- A small black brimmed hat that finishes a desk robot's character.
- It sits on the flat top of a head 39 mm wide and 14.4 mm deep, whose top edges are rounded by 1.6 mm at the front and sides. A peg in the middle, 6 mm across and 3 mm high, comes up into it.
- The head's top is 146 mm above the floor, and the robot may be 170 mm high at most.
- When the robot tips forward with its arms back, the hat meets the floor first, with about 0.06 J. It must neither break nor come off.
- 50 a year, indoors, unpainted.

Since the hat lands first, it is a thick lump rather than a shell. The crown is 12 mm across and 7.6 mm high, with 4.2 mm of material above the peg's socket. That brings the robot to about 153 mm, well under 170.

The socket is 6.2 mm wide and 3.4 mm deep. The 0.4 mm left over the peg lets the brim seat on the head and gives spare glue somewhere to go; a small countersink helps the peg in. The peg takes the sideways push of a fall, so the glue doesn't take it alone.

The brim is 16.5 mm across and 1.6 mm thick, and a 1 mm blend ties it to the crown. It overhangs the head by about 1 mm front and back, and that edge is the part most likely to chip. At the front the head's rounded edge leaves about 2.7 mm of the brim unsupported, and there it touches the floor just before the crown does. So the brim is sized to take the whole 0.06 J, as if nothing else gave. PETG crushes at about 50 MPa, so the edge is dented by 60 N mm / 50 MPa = 1.2 mm³, some 0.4 mm deep, under a push of about 320 N. The robot has by then tipped some 103°, so the push runs almost along the brim, and only 0.23 of it, about 74 N, bends it. At 2.25 mm from the crown, and spread over some 8 mm of brim, that makes 6 x 74 x 2.25 / (8 x 1.6²) = 49 MPa, where PETG bears about 70 in bending. A brim of 0.8 mm would meet about 210 N, which bends it to nearly 130 MPa, and would break. The fall can dent this brim's edge, then, but not break it.

Black PETG filament, printed standing on the brim, needs no support outside.

The model, in CadQuery:

```python
"""Hat."""

import cadquery as cq

PLAY = 0.2
LEAD_IN = 0.3
HAT_D, HAT_H, BRIM_D, BRIM_T, HAT_BLEND = 12, 7.6, 16.5, 1.6, 1  # the brim's front edge lands first in a forward fall
HAT_PEG_D, HAT_PEG_H = 6, 3

hat = (
    cq.Workplane("XY")
    .circle(BRIM_D / 2)
    .extrude(BRIM_T)
    .union(cq.Workplane("XY").circle(HAT_D / 2).extrude(HAT_H))
)
hat = hat.edges("%CIRCLE").edges(cq.selectors.RadiusNthSelector(0)).edges("<Z").fillet(HAT_BLEND)
hat = hat.faces(">Z").edges().fillet(0.4)
hat = (
    hat.faces("<Z")
    .workplane(origin=(0, 0, 0))  # for the head's peg
    .cskHole(HAT_PEG_D + PLAY, HAT_PEG_D + PLAY + 2 * LEAD_IN, 90, depth=HAT_PEG_H + 2 * PLAY)
)

result = hat
```
